- Links a ball nut to the plate that carries a robot's arm and head up and down.
- Datum: screw axis, and the upper face of the nut's flange.
- Nut: body Ø28, 32 long, standing up from the flange; four M5 on Ø38, at 45°.
- Carried plate: its face is 58 mm in front of the axis, with four M5 screws at ±12 across, 8 and 28 above the datum. The mast's depth varies by a few tenths, and shims of 0.1 to 1 mm take that up.
- It travels between pads 52 apart, and ribs lie 24 behind the axis.
- Stop buffers of Ø10 strike it from below and above, at ±16 across and 25.5 in front.
- Force along the screw: 350 N, 900 N at peak.
- 100 a year.

The force acts 57.5 mm from the face that passes it on, so this is a stiff bracket more than a housing. A solid milled block of 6061 does it without a weld that could pull the bore out of line.

At peak the moment is 900 x 0.0575 = 52 N m. With the screw pairs 8 and 28 mm from the edge that it tips about, the far pair takes about 0.85 kN a screw, easy for M5 in threads 13 mm deep.

The block is 36 mm high, which covers the nut's body and leaves 8 mm beyond each screw pair. It is 48 mm wide, 2 mm clear of each pad, and ends 4.5 mm short of the ribs. Its front face stops 0.5 mm short of the plate for the middle shim. The metal between bore and front face gives the buffers a flat to land on.

The model, in OpenSCAD:

```openscad
// Nut housing.

$fn = 96;
eps = 0.01;

PITCH = 0.8; // M5
LEAD_IN = 0.5;
SPINE_Y = [61, 71];
SPINE_SEAT = SPINE_Y[1] - 1;
SCREW_Y = 128;
NUT_HOUSING_Z = [624, 660];
NUT_SCREWS = circle_of(38, 4, 45);
NUT_SHIM = 0.5;
NUT_HOUSING_SCREWS = grid(about(0, 12), about((NUT_HOUSING_Z[0] + NUT_HOUSING_Z[1]) / 2, 10));

height = NUT_HOUSING_Z[1] - NUT_HOUSING_Z[0];
face = SPINE_SEAT + NUT_SHIM - SCREW_Y;

function polar(radius, angle) = radius * [cos(angle), sin(angle)];
function circle_of(diameter, count, start = 0) =
    [for (k = [0 : count - 1]) polar(diameter / 2, start + 360 * k / count)];
function grid(first, second) = [for (a = first, b = second) [a, b]];
function about(middle, half) = [middle - half, middle + half];

// Extrudes the hull of rounded corners (x, y, r), each mirrored to the left.
module prism(corners, height) {
    linear_extrude(height)
        hull()
            for (c = corners, side = [-1, 1])
                translate([side * (c[0] - c[2]), c[1] - sign(c[1]) * c[2]])
                    circle(c[2]);
}

// A tapped hole up along z, with its core hole and drill point.
module tapped(size, depth) {
    core = size - PITCH;
    bottom = depth + 2 * PITCH;
    rotate_extrude()
        polygon([
            [0, -eps], [size / 2, -eps], [size / 2, depth],
            [core / 2, depth], [core / 2, bottom], [0, bottom + 0.18 * core]
        ]);
}

// A bored H7 seat with a lead-in, through and up along z.
module seat(d, depth) {
    rotate_extrude()
        polygon([
            [0, -eps], [d / 2 + LEAD_IN, -eps], [d / 2 + LEAD_IN, 0],
            [d / 2, LEAD_IN], [d / 2, depth + eps], [0, depth + eps]
        ]);
}

difference() {
    prism([[24, face, 1], [24, 19.5, 4]], height);

    seat(28, height); // SFU1605 nut

    for (spot = NUT_SCREWS)
        translate(spot)
            tapped(5, 11.5);

    for (spot = NUT_HOUSING_SCREWS)
        translate([spot[0], face, spot[1] - NUT_HOUSING_Z[0]])
            rotate([-90, 0, 0])
                tapped(5, 13);
}
```
